- Carries a mini servo between two construction beams, which lie across its ends.
- Positions are from the plate's centre, x lengthwise.
- Four bought pins stand at x ±20, y ±8. Each has a cross-shaped shank, 4.8 mm across with 1.8 mm arms, 7 mm long, and a 5 mm round shoulder that seats on the top face. A pin should come out at 20 to 40 N, so that fingers can change it.
- The servo's body, 23 x 12.2 mm, is passed through from above with its flat lead, 1.1 mm thick, folded down one end. Its middle lies at x = 0.3.
- The servo's tabs rest above, on a thin sheet. Two 1.7 mm tapping screws at x = 0.3 ±13.8, y = 0 reach 3.0 mm below the top face and should not stand out underneath.
- Stall torque: 0.16 N m about the servo's output.
- Room: 55 x 26 mm. Quantity: 5,000 a year.

A flat plate needs no mould, which suits 5,000 a year. Laser-cut acetal is tough enough to grip the pins and takes screw threads. At 3 mm it gives the tab screws their full reach and ends flush with their tips.

The cross holes are 0.03 mm smaller than the shanks. Grip depends on the real cut, so the laser's offset is set with a trial pin.

The window is 24.4 x 12.7 mm: body and folded lead take 23 + 1.1 = 24.1 mm. The screws' pilots are 1.4 mm and leave 0.9 mm to the window's edge. They are drilled in a jig after cutting.

At stall the two screws share the torque as a couple of 0.16 / 0.0276 = 5.8 N. The outline, 48 x 23 mm, keeps 1.1 mm of material outside the cross holes at the long edges.

The part in FreeCAD (millimetres):

```python
"""Base plate."""

import FreeCAD as App
import Part
from FreeCAD import Vector

GRID = 8
PIN_D = 4.8
CROSS_W = 1.8
CROSS_R = 0.5
CROSS_GRIP = 0.03  # the holes are this much smaller than the cross; the laser is offset to a trial pin
PLATE_L, PLATE_W, PLATE_R = 48, 23, 1.5
BASE_T = 3
PLATE_PINS = (5 * GRID, 2 * GRID)
BEAM_W, BEAM_PLAY = 7.4, 0.1  # a Technic beam across either end's pins, and its room beside tab and screw
SERVO_X = 0.3  # the case's middle, from the plate's; this, the tabs and their washers are kept small for the beam
WINDOW_L, WINDOW_W, WINDOW_R = 24.4, 12.7, 0.5  # passes the case with the lead folded along its end
TAB_SCREW_PILOT = 1.4
WASHER_D = 4.2
TAB_PITCH = PLATE_PINS[0] - BEAM_W - WASHER_D - 2 * (SERVO_X + BEAM_PLAY)
ROOT_R = 0.3


def upright_edges(shape):
    return [e for e in shape.Edges if abs(e.CenterOfMass.z - BASE_T / 2) < 1e-4]


def rounded_box(length, width, radius, x=0.0):
    """A box as thick as the plate, centred on (x, 0), with its upright edges rounded."""
    box = Part.makeBox(length, width, BASE_T, Vector(x - length / 2, -width / 2, 0))
    return box.makeFillet(radius, upright_edges(box))


def cross_prism(less=0.0):
    """A Technic axle's section, with its arms along x and y."""
    along_x = rounded_box(PIN_D - less, CROSS_W - less, CROSS_R)
    along_y = rounded_box(CROSS_W - less, PIN_D - less, CROSS_R)
    cross = along_x.fuse(along_y).removeSplitter()
    roots = [
        e for e in upright_edges(cross)
        if Vector(e.CenterOfMass.x, e.CenterOfMass.y, 0).Length < CROSS_W
    ]
    return cross.makeFillet(ROOT_R + less / 2, roots)


plate = rounded_box(PLATE_L, PLATE_W, PLATE_R)

pin_hole = cross_prism(CROSS_GRIP)
holes = [
    pin_hole.translated(Vector(sx * PLATE_PINS[0] / 2, sy * PLATE_PINS[1] / 2, 0))
    for sx in (-1, 1)
    for sy in (-1, 1)
]
holes.append(rounded_box(WINDOW_L, WINDOW_W, WINDOW_R, SERVO_X))
for side in (-1, 1):
    holes.append(Part.makeCylinder(TAB_SCREW_PILOT / 2, BASE_T, Vector(SERVO_X + side * TAB_PITCH / 2, 0, 0)))

for hole in holes:
    plate = plate.cut(hole)

result = plate
Part.show(result)
```
